We need the left-hand part that joins a lifter's mast to its tilt pin. Datum: the pin's centre, with x toward the pane and y up, pane upright.

The mast is a 60 mm square tube whose axis passes x = -147 at pin level and leans 3° away from the pane. Its foot is cut at 45°, from 141 mm up on the operator's face to 81 mm on the other, both measured along the mast from a line square to it through the pin's centre. Your part is fixed to the tube's side.

The 20 mm tilt pin runs in a bronze bush, 24 mm outside and 8 mm long. A 15.9 mm latch pin passes at (-77, 74). Your part also stops the tilt both ways: against an 18 mm pin that stands at (-2, 58) when the pane is 2° past upright, and a 12 mm pin that stands at (-60, 9) when it is flat.

Load on the tilt pin here is up to 5 kN, doubled in test. Yearly need: 100.

A flat plate can do all of this, so it is laser-cut from 8 mm S355, as thick as the bush is long. The bush then bears on 20 x 8 mm: 5 kN gives 31 MPa.

The end round the tilt pin has a 28 mm radius, which leaves 16 mm of steel outside the 24 mm bore. From there the lower edge runs straight to the mast's operator face. That line is tangent to the round end and passes exactly 6 mm from the centre of the 12 mm pin, so it is the flat stop.

The upright stop is a nose with a vertical edge at x = -11, one pin radius from the 18 mm pin's centre. A 4 mm radius relieves its lower corner, and a 20 mm radius eases the step into the mast.

The plate covers the tube's side up to 210 mm, measured along the mast in the same way, for its welds. The latch hole is 16.1 mm. Both pivots are finished in line with the opposite plate after welding, since the heat would move them.

CAD program (build123d, mm):

```python
"""Mast cheek."""

import math
from collections import namedtuple
from build123d import *

OUTER = (60, 4, 8)
TUBE = OUTER[0]
LATCH_HOLE = 16.1
RAKE = 3
BUSH_D = 24
CHEEK_T, CHEEK_R, CHEEK_TOP, CHEEK_NECK = 8, 28, 210, 172
CATCH_D = 18
CATCH_UP = 58
LATCH_AT = (-77, 74)
SLACK = 2
MAST_OFF = -147
MAST_FOOT = 111
DOWN = (0, 0, -1)
Drilled = namedtuple("Drilled", "at along d depth tap tap_depth reamed", defaults=(0, 0, False))


def turned_by(point, angle):
    c, s = math.cos(math.radians(angle)), math.sin(math.radians(angle))
    return point[0] * c - point[1] * s, point[0] * s + point[1] * c


def outline(points, plane=Plane.XY):
    """A sketch through corners (x, y), or (x, y, radius) where they are rounded."""
    with BuildSketch(plane) as sketch:
        with BuildLine():
            Polyline([p[:2] for p in points], close=True)
        make_face()
        for x, y, radius in (p for p in points if len(p) == 3):
            fillet(sketch.vertices().sort_by_distance((x, y, 0))[0], radius)
    return sketch.sketch


def lathed(profile):
    """A profile of (diameter, z) revolved about Z."""
    with BuildPart() as part:
        revolve(outline([(d / 2, *rest) for d, *rest in profile], Plane.XZ), Axis.Z)
    return part.part


def drill(holes):
    """Cuts drilled and tapped holes, with their 118 degree points, into the part being built."""
    for hole in holes:
        mouth = [(hole.tap, 0), (hole.tap, hole.tap_depth), (hole.d, hole.tap_depth)] if hole.tap else [(hole.d, 0)]
        tool = lathed([(0, 0), *mouth, (hole.d, hole.depth), (0, hole.depth + 0.3 * hole.d)])
        add(Plane(hole.at, z_dir=hole.along) * tool, mode=Mode.SUBTRACT)


CHEEK_BORES = [Drilled((0, 0, CHEEK_T), DOWN, BUSH_D, CHEEK_T + 2, reamed=True), Drilled((*LATCH_AT, CHEEK_T), DOWN, LATCH_HOLE, CHEEK_T + 2)]
CHEEK_SEAT = [turned_by((MAST_OFF + side * TUBE / 2, z), RAKE) for side, z in [(-1, MAST_FOOT + TUBE / 2), (-1, CHEEK_TOP), (1, CHEEK_TOP), (1, CHEEK_NECK)]]
EDGE_NORMAL = turned_by(tuple(Vector(CHEEK_SEAT[0]).normalized()), math.degrees(math.acos(CHEEK_R / math.hypot(*CHEEK_SEAT[0]))))


def cheek_blank():
    """The nose stops the catch pin just past upright."""
    nose = turned_by((0, CATCH_UP), SLACK)[0] - CATCH_D / 2
    toe, shoulder = (CHEEK_R * EDGE_NORMAL[0], CHEEK_R * EDGE_NORMAL[1]), turned_by((CHEEK_R, 0), 50)
    with BuildSketch() as sketch:
        with BuildLine():
            Polyline(toe, *CHEEK_SEAT, (nose - 8, CATCH_UP + 6), (nose, CATCH_UP + 6), (nose, CATCH_UP - 12), shoulder)
            ThreePointArc(shoulder, (CHEEK_R, 0), toe)
        make_face()
        fillet(sketch.vertices().sort_by_distance((*CHEEK_SEAT[3], 0))[0], 20)
        fillet(sketch.vertices().sort_by_distance((nose, CATCH_UP - 12, 0))[0], 4)
    return sketch.sketch


with BuildPart() as part:
    extrude(cheek_blank(), CHEEK_T, dir=(0, 0, 1))
    drill(CHEEK_BORES)

result = part.part
```
